This pinion moves a robot carriage along an overhead rack at 1.5 m/s, with up to 2,600 N.

Heights are from the shoulder of the gearhead's upright shaft.
- The shaft is 22 mm in diameter and 42 mm long above the shoulder, with a 6 mm key 36 mm long and an M8 thread in its end. It gives 110 N m at most and turns at up to 428 rpm.
- The rack has module 3 and a 20° pressure angle, and spans 28.8 to 56.8 mm. The pad on which it hangs starts at 56.8 mm and overhangs the pinion's tooth tips.
- The drive is lifted in from below, so the pinion must pass an 86 mm hole.
- The shaft's distance from the rack can be set.

Greased, some metal dust. 150 a year.

Speed, torque and the hole bracket the tooth count. At 428 rpm, 1.5 m/s needs a pitch radius of at least 33.5 mm; 110 N m at 2,600 N allows 42 mm; the hole allows 26 teeth. I take 24: radius 36 mm, 1.6 m/s, 94 N m, and 78 mm over the tips.

The teeth run from 26 to 54 mm, which leaves 2.8 mm under the pad and 25.2 mm of overlap with the rack. Bending is about 2,600 / (25.2 × 3 × 0.337) = 102 MPa. The same few teeth meet the rack all day, so 16MnCr5 is hobbed and case-hardened.

A 44 mm hub lifts the teeth to the rack. The bore is broached for the key, which stands 2.5 mm out of the shaft and bears at about 94,000 / (11 × 2.5 × 36) = 95 MPa. A recess, 32 mm wide and 11 mm deep, sinks a 3 mm end washer and an M8 head flush. Its floor is at 43 mm, 1 mm past the shaft's end, so the washer clamps the pinion.

CAD program (CadQuery, mm):

```python
"""Track pinion."""

import math
import cadquery as cq

RACK_M = 3
BACKLASH = 0.05
PINION_TEETH = 24
PINION_H = 54
PINION_FACE = 28
PINION_HUB_D = 44
PINION_RECESS = (32, 11)
GEARHEAD_SHAFT = (22, 78)
GEARHEAD_KEY = (6, 2.8)
LEAD_IN = 0.5


def polar(r, angle, centre=(0, 0)):
    return centre[0] + r * math.cos(math.radians(angle)), centre[1] + r * math.sin(math.radians(angle))


def gear(module, teeth, z0, z1):
    """Involute teeth of 20 degrees, the first on +x."""
    pitch, slope = module * teeth / 2, math.radians(20)
    base, root, tip = pitch * math.cos(slope), pitch - 1.25 * module, pitch + module
    involute = lambda r: math.tan(math.acos(base / r)) - math.acos(base / r)
    radii = [max(base, root) + (tip - max(base, root)) * (k / 4) ** 1.5 for k in range(5)]
    half = [math.degrees((math.pi / 2 - BACKLASH) / teeth + involute(pitch) - involute(r)) for r in radii]
    step = 360 / teeth
    profile = cq.Workplane("XY", origin=(0, 0, z0)).moveTo(*polar(root, -half[0]))
    for k in range(teeth):
        a = k * step
        rising = [polar(r, a - h) for r, h in zip(radii, half)]
        falling = [polar(r, a + h) for r, h in zip(radii, half)][::-1]
        if base > root:
            profile = profile.lineTo(*rising[0])
        profile = (
            profile.spline(rising[1:], includeCurrent=True)
            .threePointArc(polar(tip, a), falling[0])
            .spline(falling[1:], includeCurrent=True)
        )
        if base > root:
            profile = profile.lineTo(*polar(root, a + half[0]))
        profile = profile.threePointArc(polar(root, a + step / 2), polar(root, a + step - half[0]))
    return profile.close().extrude(z1 - z0)


def keyway(shaft, width, high, length):
    return cq.Workplane("XY").box(shaft / 2 + high, width, length, centered=(False, True, False))


hub = cq.Workplane("XY").circle(PINION_HUB_D / 2).extrude(PINION_H - PINION_FACE)

result = (
    gear(RACK_M, PINION_TEETH, PINION_H - PINION_FACE, PINION_H)
    .union(hub)
    .faces(">Z")
    .workplane(origin=(0, 0, PINION_H))
    .hole(GEARHEAD_SHAFT[0])
    .faces("<Z")
    .edges(cq.selectors.RadiusNthSelector(0))
    .chamfer(LEAD_IN)
    .faces(">Z")
    .workplane(origin=(0, 0, PINION_H))
    .circle(PINION_RECESS[0] / 2)
    .cutBlind(-PINION_RECESS[1])
    .cut(keyway(GEARHEAD_SHAFT[0], *GEARHEAD_KEY, PINION_H))  # DIN 6885
)
```
